Inside a hammer chuck, one fixed part must seat two springs and guide a sliding plastic sleeve. Its datum is the front face of a 24 mm collar, with flats 19 mm apart, on the chuck's body.
- Ahead of the collar the body is 20 mm across, with flats 17 mm apart. A snap ring of 2 mm wire, 22 mm across, is centred 2.35 mm ahead.
- The sleeve has a 42.4 mm bore and slides 8 mm forward from rest. It rests through a 38 × 2.5 mm O-ring, which is backed 2.7 mm ahead of the datum and must not be cut.
- Front spring: 26 mm outside, up to 22 N. Rear spring: 35.5 mm outside, up to 36 N.
- A moving ring, 44.7 mm across, comes within 12 mm behind the datum.
- A 250 N hand load can arrive through the O-ring, and repeated idle blows strike the same way.
- Presses go up to 25 t; 60,000 parts a year.

A flat disc would seat the springs but give the sleeve only an edge to slide on. Drawn into a cup 41.8 mm across and 10 mm deep, the same sheet also makes a guiding rim, with 0.6 mm of play in the sleeve.

The gap between collar and snap ring is 1.35 mm, so 1.2 mm DC01 fits with 0.15 mm to spare. The inside draw radius is two thicknesses, 2.4 mm. It leaves a 3.6 mm outer radius, a smooth seat for the O-ring.

The collar backs the plate along two arcs, 45 mm in all. A 250 N load at the edge, 7.8 mm further out, bends it with 250 × 7.8 / (45 × 1.2² / 6) = 180 MPa. Idle blows go well beyond that, and soft DC01 would take a set, so the plate is case-hardened. That load remains to be tested.

The hole follows the body's flats, so the plate cannot turn. It is pierced after drawing, which would otherwise pull it out of shape.

The model, in CadQuery:

```python
"""Support plate, with z = 0 at its front face, 1.2 mm ahead of the collar's front face, and z running rearward."""

import math

import cadquery as cq

PLAY = 0.3  # over the body, on its diameter and across its flats
BODY_D = 20
FLATS = 17
SUPPORT_D, SUPPORT_T, SUPPORT_L, DRAW_R = 41.8, 1.2, 10, 2.4  # its drawn rim guides the sleeve, and its floor seats both springs
PUNCH_R = 1  # corners of the keyed hole


def keyed_hole(depth):
    """Slides over the body and its flats."""
    r = (BODY_D + PLAY) / 2
    y = (FLATS + PLAY) / 2
    x = math.sqrt(r**2 - y**2)
    return (
        cq.Workplane("XY")
        .moveTo(x, -y)
        .threePointArc((r, 0), (x, y))
        .lineTo(-x, y)
        .threePointArc((-r, 0), (-x, -y))
        .close()
        .extrude(depth)
        .edges("|Z")
        .fillet(PUNCH_R)
    )


def drawn_shape(top, inside=False):
    """The outside or the inside of the support plate, up to z = top."""
    wall = SUPPORT_T if inside else 0
    return (
        cq.Workplane("XY")
        .workplane(offset=wall)
        .circle(SUPPORT_D / 2 - wall)
        .extrude(top - wall)
        .faces("<Z")
        .edges()
        .fillet(DRAW_R + SUPPORT_T - wall)
    )


result = (
    drawn_shape(SUPPORT_L)
    .cut(drawn_shape(SUPPORT_L, inside=True))
    .cut(keyed_hole(SUPPORT_T))
)
```
